Stand a plate condenser upright on a chiller's steel deck. Heights are from the deck's top, other distances from the middle of the condenser's flat back.

- The condenser is 76 mm wide, and its lower end is 59 mm above the deck. Two M6 studs, 12 mm long, stand out of its back at heights of 164 and 264 mm.
- The deck has two M6 threads, 15 mm to each side of the middle and 30 mm in front of the condenser's back, thus beneath it.
- Condenser, water and attached valve weigh 6 kg, with their centre of mass 90 mm in front of the back.
- Rolling over door sills gives vertical jolts of 3 g. Against swaying, the water pipes, which are fixed to the frame, steady the condenser.
- The place is damp from condensation.
- 400 a year are needed.

The deck's threads lie under the condenser and its studs point the other way, which suggests an L: an upright back plate with a foot turned forward beneath the exchanger. It is laser-cut and folded from one piece of 2.5 mm S235, and powder-coated against the damp.

The back is 284 mm high and ends 20 mm above the upper stud. The foot is 48 mm long, and the 59 mm under the condenser lets a spanner reach its bolts. All four holes are 6.6 mm. Flanges 20 mm deep along both sides stiffen the tall back. They stand 81 mm apart inside, so the 76 mm condenser has 2.5 mm on each side.

The bend at the foot is the weakest section, as the side flanges don't join it. A jolt loads it with 180 N at 90 mm: 16,200 / (76 × 2.5² / 6) = 205 MPa, still below the yield point of 235 MPa.

CAD program (CadQuery, mm):

```python
"""Condenser bracket, lying on its back: y is the height above the deck's top, and the condenser's back is at z = SHEET.

DECK_Z and COND_Z, the condenser's middle, are heights above the floor.
"""

import cadquery as cq

SIDES = (-1, 1)
CLEAR_M6 = 6.6
CORNER_GAP = 0.4
SHEET = 2.5
DECK_Z = 95
EX_W = 76
EX_STUDS = 100
COND_Z = 309

WIDTH = EX_W + 4 * SHEET
LENGTH = COND_Z + EX_STUDS / 2 + 20 - DECK_Z
FOOT_HIGH, SIDE_HIGH = 48, 20
BEND = 2 * SHEET  # outside radius; the inside radius is SHEET

# back plate with its two side flanges
bracket = (
    cq.Workplane("XZ", origin=(0, LENGTH, 0))
    .moveTo(-WIDTH / 2, SIDE_HIGH)
    .vLineTo(BEND)
    .tangentArcPoint((BEND, -BEND))
    .hLineTo(WIDTH / 2 - BEND)
    .tangentArcPoint((BEND, BEND))
    .vLineTo(SIDE_HIGH)
    .hLine(-SHEET)
    .vLineTo(BEND)
    .tangentArcPoint((-SHEET, -SHEET))
    .hLineTo(-WIDTH / 2 + BEND)
    .tangentArcPoint((-SHEET, SHEET))
    .vLineTo(SIDE_HIGH)
    .close()
    .extrude(LENGTH - BEND)
)

# at corners the side flanges cover the foot
for s in SIDES:
    bracket = bracket.union(
        cq.Workplane("XY", origin=(s * (WIDTH - SHEET) / 2, LENGTH / 2, BEND))
        .box(SHEET, LENGTH, SIDE_HIGH - BEND, centered=(True, True, False))
    )

# foot: its bend, then its wall
foot_bend = (
    cq.Workplane("YZ")
    .moveTo(0, FOOT_HIGH)
    .vLineTo(BEND)
    .tangentArcPoint((BEND, -BEND))
    .hLine(SHEET)
    .vLine(SHEET)
    .hLine(-SHEET)
    .tangentArcPoint((-SHEET, SHEET))
    .vLineTo(FOOT_HIGH)
    .close()
    .extrude(WIDTH / 2 - BEND, both=True)
)
foot_wall = cq.Workplane("XY", origin=(0, 0, BEND)).box(
    WIDTH - 2 * (SHEET + CORNER_GAP), SHEET, FOOT_HIGH - BEND, centered=(True, False, False)
)
bracket = bracket.union(foot_bend).union(foot_wall)

# holes for the condenser's studs and for the screws into the deck
stud_holes = (
    cq.Workplane("XY")
    .pushPoints([(0, COND_Z - DECK_Z + s * EX_STUDS / 2) for s in SIDES])
    .circle(CLEAR_M6 / 2)
    .extrude(SHEET)
)
foot_holes = (
    cq.Workplane("XZ")
    .pushPoints([(s * 15, 30 + SHEET) for s in SIDES])
    .circle(CLEAR_M6 / 2)
    .extrude(-SHEET)
)
bracket = bracket.cut(stud_holes).cut(foot_holes)

result = bracket
```
